Two of these side pieces tie a drone's motor mount together, one each side of the motor, glued to the walls of a slot in the foam tail. Yearly need: 300.

Take y aft from the nose and z up from the belly, in mm. The motor pushes forward with 23 N along z 35, and its torque peaks at 0.5 N m. It is screwed to a wall 6 thick, from y 300 to 306. That wall has a tab 16 high, centred on z 35, that reaches 3 into each side piece. A flat plate lies on top with its underside at z 55. It is 3 thick, ends at y 332 and has a slot 14.2 x 3.2 for each side piece, centred at y 287.

The foam slot starts at y 264 and is open at the tail. The propeller turns from y 346.

Each side piece takes up to half the thrust, 11.5 N, and spreads it into soft foam. That calls for glue area more than strength. I laser-cut it from 3 mm plywood, which glues well and matches the tabs' 3 mm reach.

It runs from y 274 to 330 and from z 15 up to the plate. The motor wall's tab enters a slot 6.2 x 16.2 mm, and thrust bears on its front edge with only 11.5 / (16 x 3) = 0.24 MPa. A tab 14 mm long and 3 mm high fits the plate's slot. The tabs have 0.2 mm of play, so the mount can be squared up before the glue sets.

The lower rear corner is cut away at a slant, up to z 41. A slot 24 x 14 mm lightens the front part and leaves 5.9 mm of wood ahead of the motor wall.

The part in FreeCAD (millimetres):

```python
"""Motor cheek, drawn lying flat: x here is the drone's y (aft from the nose), y here is its z (up from the belly), and the thickness is along z."""

import FreeCAD as App
import Part
from FreeCAD import Vector

PLY = 3
THRUST_Z, FIREWALL_Y = 35, 306
PLATE_Z = 55
CHEEK_Y, CHEEK_LOW, CHEEK_TAB = (274, 330), 15, (280, 294)
SIDE_TAB = 16

TAB_PLAY = 0.2

front, back = CHEEK_Y
outline = [
    (front, CHEEK_LOW),
    (FIREWALL_Y + 5, CHEEK_LOW),
    (back, PLATE_Z - 14),
    (back, PLATE_Z),
    (CHEEK_TAB[1], PLATE_Z),
    (CHEEK_TAB[1], PLATE_Z + PLY),
    (CHEEK_TAB[0], PLATE_Z + PLY),
    (CHEEK_TAB[0], PLATE_Z),
    (front, PLATE_Z),
]
points = [Vector(x, y, 0) for x, y in outline]
cheek = Part.Face(Part.makePolygon(points + points[:1])).extrude(Vector(0, 0, PLY))

# lightening hole
length, width = 24, 14
x, r = sum(CHEEK_TAB) / 2, width / 2
low, high = THRUST_Z - length / 2 + r, THRUST_Z + length / 2 - r
slot = Part.Wire([
    Part.LineSegment(Vector(x + r, low, 0), Vector(x + r, high, 0)).toShape(),
    Part.Arc(Vector(x + r, high, 0), Vector(x, high + r, 0), Vector(x - r, high, 0)).toShape(),
    Part.LineSegment(Vector(x - r, high, 0), Vector(x - r, low, 0)).toShape(),
    Part.Arc(Vector(x - r, low, 0), Vector(x, low - r, 0), Vector(x + r, low, 0)).toShape(),
])
cheek = cheek.cut(Part.Face(slot).extrude(Vector(0, 0, PLY)))

size_x, size_y = 2 * PLY + TAB_PLAY, SIDE_TAB + TAB_PLAY
corner = Vector(FIREWALL_Y - PLY - size_x / 2, THRUST_Z - size_y / 2, 0)
cheek = cheek.cut(Part.makeBox(size_x, size_y, PLY, corner))

result = cheek
Part.show(result)
```
